A drone's hub has six arm tubes held in split clamps. This part ties the clamps' tops together and carries electronics. Datum: hub centre, x right, y to the nose; sizes in mm.
- Clamp tops lie on arm lines every 60° from +x, at radii 68 and 106 (0° and 180°) or 68 and 160 (the others). Each takes two M4 screws, 14 either side of its line.
- Four M3 spacers at (±71, ±41) carry a controller shelf above.
- Two units, 50 x 34, are taped on at (0, ±100).
- Aerial leads, 2.5 thick, pass with their SMA connectors, 8 across flats, at (±105, 108).
- A fitter reaches six power plugs, within radius 38, from above.
- At this height the inside of the cover lies about 7 inside these corners: (±124, ±38), (±136, ±96), (±121, ±136), (±52, ±176).
- The clamps are 50 high, and a bottom plate, also 2 thick, ties their undersides. Each rotor lifts up to 165 N, at radius 814 on its arm.
- The tubes must stay held when this part is off.

The clamps hold their tubes by themselves, so this plate has to tie their tops and carry light units. A laser-cut sheet of 2 mm 6061-T6, anodised, does both.

The tie is needed in flight: this plate and the bottom one, 52 mm apart between their middles, carry the arms' bending. At full thrust the two front arms bend the hub with at most 2 x 165 x 0.705 = 233 N m, which pushes this plate with 233 / 0.052 = 4.5 kN. Beside the window 2 x 60 x 2 = 240 mm² take that at 19 MPa on average. Even three times as much at the window's edge is far below the 240 MPa at which the sheet yields. The drone must never fly with this plate off.

The outline runs 12 mm inside the given corners, which leaves nearly 5 mm to the cover when it is lowered on. That makes the plate 328 mm long and about 247 mm wide. In the middle is a 104 mm window: the plugs end at radius 38, so fingers have 14 mm round them, and 15 mm of metal remains to the nearest clamp screws.

The 24 clamp screws have 4.5 mm holes, which absorb small errors between twelve separate clamps. The spacers have 3.4 mm holes. Each aerial lead gets a 10 mm hole, which lets its connector through, 9.2 mm across corners. The areas fore and aft of the window stay plain for the taped units.

CAD program (build123d, mm):

```python
"""Top plate."""

import math
from build123d import *

ARMS = (0, 60, 120, 180, 240, 300)
SIDE_ARMS = (0, 180)
CLEAR = {3: 3.4, 4: 4.5, 5: 5.5}  # clearance holes
PLATE_T = 2
CLAMP_BOLT = 24.5
CAP_SCREW = 14
INNER_CLAMP_R = 68
OUTER_CLAMP_R = {angle: 106 if angle in SIDE_ARMS else 160 for angle in ARMS}
TOP_INSET = 12
TOP_WINDOW_D = 104
AERIAL_AT = [(-105, 108), (105, 108)]
COAX_HOLE = 10
CONTROL_SCREWS = (142, 82)
CANOPY_QUARTER = [(124, 38), (136, 96), (121, 136), (52, 176)]  # corners of the rim


def cos(degrees):
    return math.cos(math.radians(degrees))


def sin(degrees):
    return math.sin(math.radians(degrees))


def polar(radius, angle, aside=0):
    return radius * cos(angle) - aside * sin(angle), radius * sin(angle) + aside * cos(angle)


def grid(across, along):
    return [(i * across / 2, j * along / 2) for j in (-1, 1) for i in (-1, 1)]


def inset(plan, by):
    """An anticlockwise polygon with its sides moved inward, by one amount or one for each side."""
    by = by if isinstance(by, list) else [by] * len(plan)
    sides = []
    for (x0, y0), (x1, y1), amount in zip(plan, plan[1:] + plan[:1], by):
        nx, ny = (y0 - y1) / math.hypot(x1 - x0, y1 - y0), (x1 - x0) / math.hypot(x1 - x0, y1 - y0)
        sides.append((nx, ny, nx * x0 + ny * y0 + amount))
    return [((c * e - b * f) / (a * e - b * d), (a * f - c * d) / (a * e - b * d)) for (a, b, c), (d, e, f) in zip(sides[-1:] + sides, sides)]


CANOPY_PLAN = CANOPY_QUARTER + [(-x, y) for x, y in CANOPY_QUARTER[::-1]] + [(-x, -y) for x, y in CANOPY_QUARTER] + [(x, -y) for x, y in CANOPY_QUARTER[::-1]]
CLAMP_BOLTS, CAP_SCREWS = ([polar(r, angle, side * aside) for angle in ARMS for r in (INNER_CLAMP_R, OUTER_CLAMP_R[angle]) for side in (-1, 1)] for aside in (CLAMP_BOLT, CAP_SCREW))

with BuildPart() as plate:
    with BuildSketch() as outline:
        Polygon(*inset(CANOPY_PLAN, TOP_INSET), align=None)
        fillet(outline.vertices(), 6)
        Circle(TOP_WINDOW_D / 2, mode=Mode.SUBTRACT)
    extrude(amount=PLATE_T)
    for d, places in ((CLEAR[4], CAP_SCREWS), (CLEAR[3], grid(*CONTROL_SCREWS)), (COAX_HOLE, AERIAL_AT)):
        with Locations(*places):
            Hole(d / 2)

result = plate.part
```
